A second circuit board, for Wi-Fi and camera, hangs parts down in the belly of a small quadcopter; its outline and holes are wanted here. Positions are in mm from the middle of the four motors, x to the craft's left, y aft. It is carried by four posts, 3.2 across: those at (14, -17.4) and (-14, 1.6) end in 1.6 pegs that stand 1.4 proud, the other two, at (-14, -17.4) and (14, 1.6), in 1.1 pilot holes. Side walls are at x ±16.4. Screw wells 5.3 across rise at (±14.3, -25.3), and a 0.8 antenna lead must pass on the inner side of the right-hand one. The camera's flat cable comes from the front and ends at y -28.6, x 0. Plugs on the board above, from y 2.5 aft and within x ±11.5, should stay reachable from below. Three 0.6 leads, side by side at 1.2 pitch about y -12.5, come down from that board round this one's left edge to a socket on its underside. 100,000 a year.

The posts lie wide apart, while the screw wells force the front to be narrow, so the outline is a stepped one, cut in 0.8 mm FR4.

Four ears reach to x ±16.1, which puts 2.1 mm of board outside each post's centre and keeps off the side walls. Between the ears the edge steps back to x ±14, which leaves 2.4 mm to the wall for the three leads from the board above. At the front a neck, 19.2 mm wide, runs to y -29.4 over the end of the camera's cable. It leaves about 2 mm to each well, enough for the antenna lead to pass.

Between the rear ears the edge stops at y 2.2, so the plugs above can be pulled without removing this board.

Two 1.9 mm holes go over the pegs and locate the board; two 1.7 mm holes take screws. Each pair lies on a diagonal, so the pegs are far apart and fix the angle well, and two screws are enough. The pegs also hold the board in place while the screws are driven.

The model, in build123d:

```python
"""Video board, drawn parts up: x runs to the craft's right, so the brief's x changes its sign, and z = 0 is the face that lies on the posts."""

from build123d import *

BOARD_T = 0.8
BOARD_HOLE_D = 1.7
POSTS_X, POSTS_Y, POST_PLAY = 14, (-17.4, 1.6), 0.15
VIDEO_PEGS, VIDEO_SCREWS = ([(side * POSTS_X, POSTS_Y[0]), (-side * POSTS_X, POSTS_Y[1])] for side in (1, -1))
VIDEO_NECK = 9.6
VIDEO_Y = (-29.4, 2.2)
VIDEO_EAR = 2.1
VIDEO_PEG_D = 1.6


def whole(half):
    """An outline's half at +x, completed by its mirror image."""
    return [*half, *[(-x, y) for x, y in reversed(half) if x]]


def own(at):
    return -at[0], at[1]


def video_outline():
    (front, rear), (y0, y1), x, ear = VIDEO_Y, POSTS_Y, POSTS_X, VIDEO_EAR
    return whole([(VIDEO_NECK, front), (VIDEO_NECK, y0 - ear - 1), (VIDEO_NECK + 1, y0 - ear), (x + ear, y0 - ear), (x + ear, y0 + ear), (x, y0 + ear + 0.8),
                  (x, y1 - ear - 0.8), (x + ear, y1 - ear), (x + ear, y1 + ear), (x - 1.5, y1 + ear), (x - 3, rear)])


with BuildPart() as board:
    with BuildSketch():
        Polygon(*video_outline(), align=None)
        with Locations(*map(own, VIDEO_PEGS)):
            Circle(VIDEO_PEG_D / 2 + POST_PLAY, mode=Mode.SUBTRACT)
        with Locations(*map(own, VIDEO_SCREWS)):
            Circle(BOARD_HOLE_D / 2, mode=Mode.SUBTRACT)
    extrude(amount=BOARD_T)

result = board.part
```
